A welding carriage is pushed against a wound core through a spring, so that the air cylinder can always run its full stroke. Wanted is the housing that holds this spring on the carriage and takes its force.

All lengths count forward from the carriage's front face, on the rod's axis.
- Spring: 24 mm outside, 2 mm wire, 15 active coils and closed ends. It lies from 5 to 105 mm and gives 40 N there, 100 N when pressed to 40 mm.
- Plunger: a collar of 24.4 mm diameter, from 0 to 5 mm, pushes the spring. A 19 mm nose reaches to 45 mm. Both move up to 60 mm forward, and the coils must never close solid.
- Worst load: the cylinder's full 480 N, through the nose.
- Carriage face: 50 mm wide, ending 25 mm below the axis.
- A TIG arc burns about 120 mm above and throws spatter.
- 30 pieces a year.

The spring needs a guide, an end stop and a cover against spatter. One closed cup gives all three.

The bore is 25 mm, so the 24 mm spring has 0.5 mm of room all round and can't buckle. Its floor is at 105 mm. After 60 mm of travel the plunger's nose, 45 mm out at rest, meets that floor. The spring is then 40 mm long, while 17 coils of 2 mm wire would close at 34 mm.

The wall is 3 mm thick. The cylinder's 480 N passes through it into four M4 screws: 480 / (4 x 8.8 mm²) = 14 N/mm². A 12 mm hole in the 4 mm floor lets air in and out as the collar moves, and is too small for the nose.

The flange fills the 50 mm face. The screws lie on a 41 mm circle, which leaves their heads clear of the 31 mm barrel.

All of it is round, so it is turned and drilled from free-cutting bar, then blackened.

The part in build123d (millimetres):

```python
"""Spring cup. Guides the spring, and keeps weld spatter off it.

Forward is +y. The carriage's front face lies at y = -169, and the rod's axis at x = 0, z = -122.
"""

from dataclasses import dataclass
from math import cos, radians, sin
from build123d import *

CLEARANCE = {3: 3.4, 4: 4.5, 5: 5.5, 6: 6.6, 8: 9, 10: 11, 12: 13.5, 16: 17.5, 20: 22}
COUNTERBORE = {3: 6.5, 4: 8, 5: 9.5, 6: 11, 8: 14, 10: 17.5, 12: 20, 16: 26}
WAYS = {"+X": (1, 0, 0), "-X": (-1, 0, 0), "+Y": (0, 1, 0), "-Y": (0, -1, 0), "+Z": (0, 0, 1), "-Z": (0, 0, -1)}
CAP = "ISO4762"
FLUSH = "ISO10642"
CUT = Mode.SUBTRACT


@dataclass
class Screws:
    """A set of like screws. way: where the shanks point; seat: the level of the heads' bearing face on that axis;
    spots: their places on the other two axes; grip: from the seat to the tapped piece; sunk: depth of the counterbore."""

    d: int
    length: int
    way: str
    seat: float
    spots: list
    grip: float
    sunk: float = 0
    kind: str = CAP


def mid(pair):
    return (pair[0] + pair[1]) / 2


def extent(pair):
    return pair[1] - pair[0]


def polar(radius, angle, centre=(0, 0)):
    return (centre[0] + radius * cos(radians(angle)), centre[1] + radius * sin(radians(angle)))


def bolt_circle(d, count, start=0, centre=(0, 0)):
    return [polar(d / 2, start + 360 * k / count, centre) for k in range(count)]


WELD_CYL_Z = -122
CARRIAGE_Y = (-188.5, -169)
WELD_SPRING = (24, 2, 100, 140, 15)  # outside, wire, fitted and free length, active coils: 40 to 100 N
PLUNGER_AT = (0, WELD_CYL_Z)
PLUNGER_COLLAR_T = 5
WELD_SPRING_Y = (CARRIAGE_Y[1] + PLUNGER_COLLAR_T, CARRIAGE_Y[1] + PLUNGER_COLLAR_T + WELD_SPRING[2])
CUP_D, CUP_BORE, CUP_FLOOR_T, CUP_VENT_D, CUP_FLANGE = 31, 25, 4, 12, (50, 6)
CUP_SCREWS = Screws(4, 12, "-Y", CARRIAGE_Y[1] + CUP_FLANGE[1], bolt_circle(41, 4, 45, PLUNGER_AT), CUP_FLANGE[1])


def point(axis, level, spot=(0, 0)):
    """The point at level on an axis; spot is (y, z) for X, (x, z) for Y and (x, y) for Z."""
    u, v = spot
    return {"X": (level, u, v), "Y": (u, level, v), "Z": (u, v, level)}[axis]


def facing(way, origin=(0, 0, 0)):
    """A place whose z points that way."""
    return Location(Plane(origin, x_dir=(0, 1, 0) if way[1] == "X" else (1, 0, 0), z_dir=WAYS[way]))


def rounds(axis, d, levels, spots=((0, 0),), mode=Mode.ADD):
    with Locations(*[facing("+" + axis, point(axis, mid(levels), s)) for s in spots]):
        Cylinder(d / 2, abs(extent(levels)), mode=mode)


def bores(axis, d, levels, spots=((0, 0),)):
    rounds(axis, d, levels, spots, CUT)


def turned(axis, outline, spot=(0, 0), mode=Mode.ADD):
    """Revolves a closed outline of (diameter, level) about an axis through spot."""
    origin, along = point(axis, 0, spot), WAYS["+" + axis]
    with BuildSketch(Plane(origin, x_dir=along, z_dir=(1, 0, 0) if axis == "Y" else (0, 1, 0))) as half:
        Polygon(*[(level, d / 2) for d, level in outline], align=None)
    revolve(half.sketch, Axis(origin, along), mode=mode)


def stepped(axis, start, steps, spot=(0, 0), edge=0.5):
    """A shaft of (diameter, end level) steps, with both ends chamfered."""
    outline, level = [], start
    for d, end in steps:
        outline += [(d, level), (d, end)]
        level = end
    first, last = steps[0][0], steps[-1][0]
    turned(axis, [(0, start), (first - 2 * edge, start), (first, start + edge), *outline[1:-1], (last, level - edge), (last - 2 * edge, level), (0, level)], spot)


def depths(s, start, end):
    sign = 1 if s.way[0] == "+" else -1
    return (s.seat + sign * start, s.seat + sign * end)


def clear(s):
    """Clearance holes for a set of screws, with their counterbores or countersinks."""
    bores(s.way[1], CLEARANCE[s.d], depths(s, 0, s.grip), s.spots)
    if s.kind == FLUSH:
        top, tip = depths(s, -s.sunk, 1.12 * s.d)
        for spot in s.spots:
            turned(s.way[1], [(0, top), (2.24 * s.d + 2 * s.sunk, top), (0, tip)], spot, CUT)
    elif s.sunk:
        bores(s.way[1], COUNTERBORE[s.d], depths(s, -s.sunk, 0), s.spots)


mouth, floor = CARRIAGE_Y[1], WELD_SPRING_Y[1]
with BuildPart() as p:
    stepped("Y", mouth, [(CUP_FLANGE[0], mouth + CUP_FLANGE[1]), (CUP_D, floor + CUP_FLOOR_T)], PLUNGER_AT)
    bores("Y", CUP_BORE, (mouth, floor), [PLUNGER_AT])
    bores("Y", CUP_VENT_D, (floor, floor + CUP_FLOOR_T), [PLUNGER_AT])
    clear(CUP_SCREWS)

result = p.part
```
